Between the two taper roller bearings of a robot's wrist, something has to set the distance of the inner rings, so that the end screw can be tightened fully without crushing the rollers. The rings have a 40 mm bore, and their facing sides are 50.8 mm across. The gap between them is 42 mm nominal, but bearing tolerances can make it up to 0.7 mm longer. Each pair needs 0.03 mm of preload. The M12 screw clamps with about 60 kN. The bearings and this piece go into the forearm first, where a rough cast bore of 70 mm surrounds it. The 40 mm shaft, with a 2 mm chamfer, is pushed through afterwards, blind. 150 a year.

No fixed length can serve a gap that varies by 0.7 mm when the preload is 0.03. The spacer is therefore drawn at 42 mm, turned 0.9 mm longer, and ground on its faces to 0.03 mm less than the gap measured on its own pair, seated without play.

It is a plain tube, 40.2 mm inside and 50 mm outside, so it slips over the shaft and stays within the rings' faces. With its edges chamfered, the end faces keep about 420 mm². The screw's 60 kN presses them at 143 MPa, which C45 carries without hardening.

Before the shaft arrives, a loose tube would drop to the bottom of the cast bore and block it. A collar in the middle, 67 mm across and 16 mm long, limits that drop to 1.5 mm. The 1.5 mm chamfer in the spacer's bore and the 2 mm one on the shaft then guide it in. Turning from bar makes the whole shape, with no tooling.

The model, in CadQuery:

```python
"""Wrist spacer."""

import cadquery as cq

WRIST_CONE = 18  # the width of the taper roller bearing's cone
WRIST_BACK = 39
WRIST_GAP, WRIST_COLLAR = WRIST_BACK - WRIST_CONE, 67
WRIST_SPACER = [(40.2, -WRIST_GAP, 1.5), (50, -WRIST_GAP, 0.5), (50, -8), (WRIST_COLLAR, -8, 1), (WRIST_COLLAR, 8, 1), (50, 8), (50, WRIST_GAP, 0.5), (40.2, WRIST_GAP, 1.5)]


def corners_of(profile):
    """A turned profile as points (radius, z), with its chamfers."""
    points = []
    for k, (d, z, *size) in enumerate(profile):
        here = cq.Vector(d / 2, z)
        if not size:
            points.append((here.x, here.y))
            continue
        for j in (k - 1, (k + 1) % len(profile)):
            way = (cq.Vector(profile[j][0] / 2, profile[j][1]) - here).normalized()
            p = here + way * size[0]
            points.append((round(p.x, 4), round(p.y, 4)))
    return points


result = (
    cq.Workplane("XZ")
    .polyline(corners_of(WRIST_SPACER))
    .close()
    .revolve(360, (0, 0, 0), (0, 1, 0))
)
```
